Please design the floor of a towing robot's welded frame, 100 a year, for dry indoor use. Datum: the axle's middle; x sideways, y rearward.

- Side plates: inside faces at x ±177. Front wall: y -168 to -165. Rear wall: y 100 to 103.
- Hitch's lower bearing housing, from below: spigot 50 at (0, 181), three M5 on a 72 circle. It brings 670 N level and 400 N down.
- Battery cradle: four M5, 240 x 60, round (0, -101).
- Charging coil, below: four M5, 160 x 160, round (0, -60); its 10 mm lead rises at (0, -30).
- Spring post: M8 at (0, -6).
- M4 feet: rectifier 132 x 90 round (-96, 28); resistor 64 apart in x at (66, -26). Apart in y: inertial unit 44 at (0, 34), converter 112 at (144, 24), contactors 50 at (50, 20) and (94, 20).

Everything bolts to one level, and the only real load comes in 78 behind the rear wall. One flat plate with a tongue does both jobs. I choose 5 mm S235, laser-cut, because it welds to the walls and takes the M4 and M5 threads directly, with no nuts underneath.

The tongue starts 180 wide just behind the wall and tapers toward the bearing. At its root the 400 N bend it with 400 × 72 / 750 = 38 MPa, far below the steel's 235. The level 670 N only stretch or shear it in its plane.

The spigot's hole is 50.2, so the housing slips in from below and its three screws hold it. The plate runs 6 past the front and rear walls, which leaves a ledge for a fillet weld. A 20 mm hole passes the coil's lead. Two windows with 10 mm corners lie under the cradle and the rectifier, which close them again.

CAD program (OpenSCAD, mm):

```openscad
// Floor plate. The origin is on the ground under the axle's middle, and z points up.

$fn = 96;

HALF = 177;  // centre to the inside of a side plate
PLATE = 5;
BELLY_Z = 42;
FRONT_WALL_Y = -168;
REAR_Y = 103;
YAW_Y = 181;
YAW_SPIGOT_D = 50;
YAW_PCD = 72;
YAW_ANCHOR_Y = -6;
BATTERY_Y = -101;
CHARGER_AT = [-96, 28];
IMU_AT = [0, 34];
CONVERTER_AT = [144, 24];
CONTACTORS_AT = [[50, 20], [94, 20]];
RESISTOR_AT = [66, -26];
COIL_AT = [0, -60];
COIL_PITCH = 160;
COIL_LEAD_Y = -30;

TONGUE_ROOT = [90, REAR_Y + 6];
TONGUE_TIP = [38, YAW_Y + 50];

function ring(d, count, start = 0) =
    [for (k = [0 : count - 1]) d / 2 * [cos(start + k * 360 / count), sin(start + k * 360 / count)]];

function grid(a, b) = [for (i = [1, -1], j = [1, -1]) [i * a / 2, j * b / 2]];

YAW_HOLES = ring(YAW_PCD, 3, -90);
CRADLE_HOLES = grid(240, 60);
COIL_HOLES = grid(COIL_PITCH, COIL_PITCH);

CHARGER_FEET = grid(132, 90);
IMU_FEET = [[0, 22], [0, -22]];
CONVERTER_FEET = [[0, 56], [0, -56]];
CONTACTOR_FEET = [[0, 25], [0, -25]];
RESISTOR_FEET = [[32, 0], [-32, 0]];

module holes(points, d, at = [0, 0]) {
    for (p = points) translate(at + p) circle(d = d);
}

module window(x0, x1, y0, y1, r) {
    translate([x0 + r, y0 + r])
        offset(r = r) square([x1 - x0 - 2 * r, y1 - y0 - 2 * r]);
}

// The tongue's sides run on into the plate, so only its tip corners show
module tongue() {
    foot = 2 * TONGUE_ROOT - TONGUE_TIP;
    offset(r = 36) offset(delta = -36)
        polygon([TONGUE_TIP, [-TONGUE_TIP.x, TONGUE_TIP.y], [-foot.x, foot.y], foot]);
}

module outline() {
    // Round the inner corners at the tongue's root
    offset(r = -20) offset(delta = 20) {
        translate([-HALF, FRONT_WALL_Y - 6])
            square([2 * HALF, REAR_Y - FRONT_WALL_Y + 12]);
        tongue();
    }
}

// Floor with the tongue for the hitch's lower bearing
module floor_plate() {
    translate([0, 0, BELLY_Z])
        linear_extrude(PLATE)
            difference() {
                outline();
                holes([[0, YAW_Y]], YAW_SPIGOT_D + 0.2);
                holes(YAW_HOLES, 5, [0, YAW_Y]);
                holes(COIL_HOLES, 5, COIL_AT);
                holes(CRADLE_HOLES, 5, [0, BATTERY_Y]);
                holes(CHARGER_FEET, 4, CHARGER_AT);
                holes(IMU_FEET, 4, IMU_AT);
                holes(CONVERTER_FEET, 4, CONVERTER_AT);
                holes(RESISTOR_FEET, 4, RESISTOR_AT);
                for (at = CONTACTORS_AT) holes(CONTACTOR_FEET, 4, at);
                holes([[0, COIL_LEAD_Y]], 20);
                holes([[0, YAW_ANCHOR_Y]], 8);
                // the cradle and the charger close these windows
                window(-64, 64, BATTERY_Y - 44, BATTERY_Y + 44, 10);
                window(CHARGER_AT.x - 46, CHARGER_AT.x + 4, CHARGER_AT.y - 44, CHARGER_AT.y + 44, 10);
            }
}

floor_plate();
```
